Close the gear case at the driven end of a robot vacuum's roller, and support its shafts there. Datum: the roller's axis; u rearward, v up, w outward from the case's mounting face.

The acetal case ends in a flat rim at w 8. Its outline wraps circles at (0, 0) radius 10.3, (9, 6.3) radius 10, (25, 12.5) radius 3.8, (20.5, 29.3) radius 13.2 and (0, 16.5) radius 5. Screws of 2.2 enter it at (0, 16.5), (25, 12.5) and (25, 38.3).

On the axis turns a gear of tip radius 8.3, up to w 12.4, in a 4 × 7 × 2.5 ball bearing that starts at 12.6. At (9, 6.3), a pinion of tip radius 3.6 reaches 14.35 on a fixed 2 mm pin that ends at 16.2. Everything else stays below 7.7.

Round the axis, the chassis leaves radius 10.9, up to w 16.9. The bearing takes up to 14 N. Hair and dust surround it; 300,000 a year.

Only the last gear pair rises above the rim, so the cover is a flat plate 1.5 thick with a pod over those two gears. The pod follows them closely. It has a radius of 10.3 about the roller's axis and ends at w 16.5, which leaves 0.6 and 0.4 to the chassis.

Inside, the large gear clears the wall by about 0.5 and the pinion the end by 0.15. The end is 2 thick. A boss on it holds the bearing in a 6.94 seat, so the 7 mm ring is a light press fit. A relief behind the seat keeps the turning inner ring off the plastic. A 2.04 hole steadies the free end of the pinion's pin, so that the tooth force can't bend it away.

I mould it in acetal like the case. Both then shrink and swell alike, and the two ends of each shaft stay in line.

The model, in CadQuery:

```python
"""Roller gear cover."""

from math import acos, atan2, cos, degrees, dist, radians, sin, tan
import cadquery as cq


def polar(r, angle, centre=(0, 0)):
    return centre[0] + r * cos(radians(angle)), centre[1] + r * sin(radians(angle))


DRAFT, AMPLE = 0.6, 1.3  # on deep walls, and on shallow ones
THIN = 2
SMALL_CLEAR = 2.5
PIN = 2
FINE = 0.5
PINION = 12
ROLLER_TEETH = 32
DRIVE_RIM = 8
POD_W = 16.5
POD_R = 10.3
IDLER_ANGLE = 35
IDLER, ROLLER_MOTOR = polar(FINE * (PINION + ROLLER_TEETH) / 2, IDLER_ANGLE), (20.5, 29.3)
COVER_BEARING = (4, 7, 2.5)
BEARING_W = (-1, 12.6)
DRIVE_SCREWS = [(0, 16.5), (25, 12.5), (25, 38.3)]


def hull(z, *rounds):
    """The outline round circles (x, y, radius), given counter-clockwise, at height z."""
    pairs = list(zip(rounds, rounds[1:] + rounds[:1]))
    ways = [degrees(atan2(b[1] - a[1], b[0] - a[0]) - acos((a[2] - b[2]) / dist(a[:2], b[:2]))) for a, b in pairs]
    plan = cq.Workplane("XY", origin=(0, 0, z)).moveTo(*polar(rounds[0][2], ways[0], rounds[0]))
    for (a, b), way, onward in zip(pairs, ways, ways[1:] + ways[:1]):
        turn = (onward - way) % 360
        plan = plan.lineTo(*polar(b[2], way, b)).threePointArc(
            polar(b[2], way + turn / 2, b), polar(b[2], way + turn, b)
        )
    return plan.close()


def turned(profile):
    """A profile (radius, z) revolved about the Z axis."""
    return cq.Workplane("XZ").polyline(profile).close().revolve(360, (0, 0), (0, 1))


def drive_plan(z):
    return hull(z, (0, 0, POD_R), (*IDLER, 10), (*DRIVE_SCREWS[1], 3.8), (*ROLLER_MOTOR, 13.2), (*DRIVE_SCREWS[0], 5))


def pod_plan(z, inset=0):
    return hull(z, (0, 0, POD_R - inset), (*IDLER, 5.8 - inset))


def holes(places, d, z0, z1):
    return cq.Workplane("XY", origin=(0, 0, z0)).pushPoints(places).circle(d / 2).extrude(z1 - z0)


_, outer, wide = COVER_BEARING
mouth, floor = BEARING_W[1], BEARING_W[1] + wide
lead = 0.3

# bearing boss, narrowing toward its mouth
boss_top, boss_r = POD_W - 1, (outer + 2.8) / 2
boss_tip = boss_r - (boss_top - mouth) * tan(radians(AMPLE))
boss = turned([(0, mouth), (boss_tip, mouth), (boss_r, boss_top), (0, boss_top)])

# bearing seat with a lead-in chamfer at the mouth, and a relief behind it
seat_r, relief_r = (outer - 0.06) / 2, (outer - 1.4) / 2
seat = turned([
    (0, mouth),
    (seat_r + lead, mouth),
    (seat_r, mouth + lead),
    (seat_r, floor),
    (relief_r, floor),
    (relief_r, floor + 0.3),
    (0, floor + 0.3),
])

cover = (
    drive_plan(DRIVE_RIM).extrude(1.5)
    .union(pod_plan(DRIVE_RIM + 1, 0.02).extrude(POD_W - DRIVE_RIM - 1, taper=DRAFT))
    .cut(pod_plan(DRIVE_RIM, 1.4).extrude(POD_W - THIN - DRIVE_RIM, taper=DRAFT))
    .union(boss)
    .cut(seat)
    .cut(holes([IDLER], PIN + 0.04, DRIVE_RIM, POD_W))
    .cut(holes(DRIVE_SCREWS, SMALL_CLEAR, DRIVE_RIM, POD_W))
)

result = cover
```
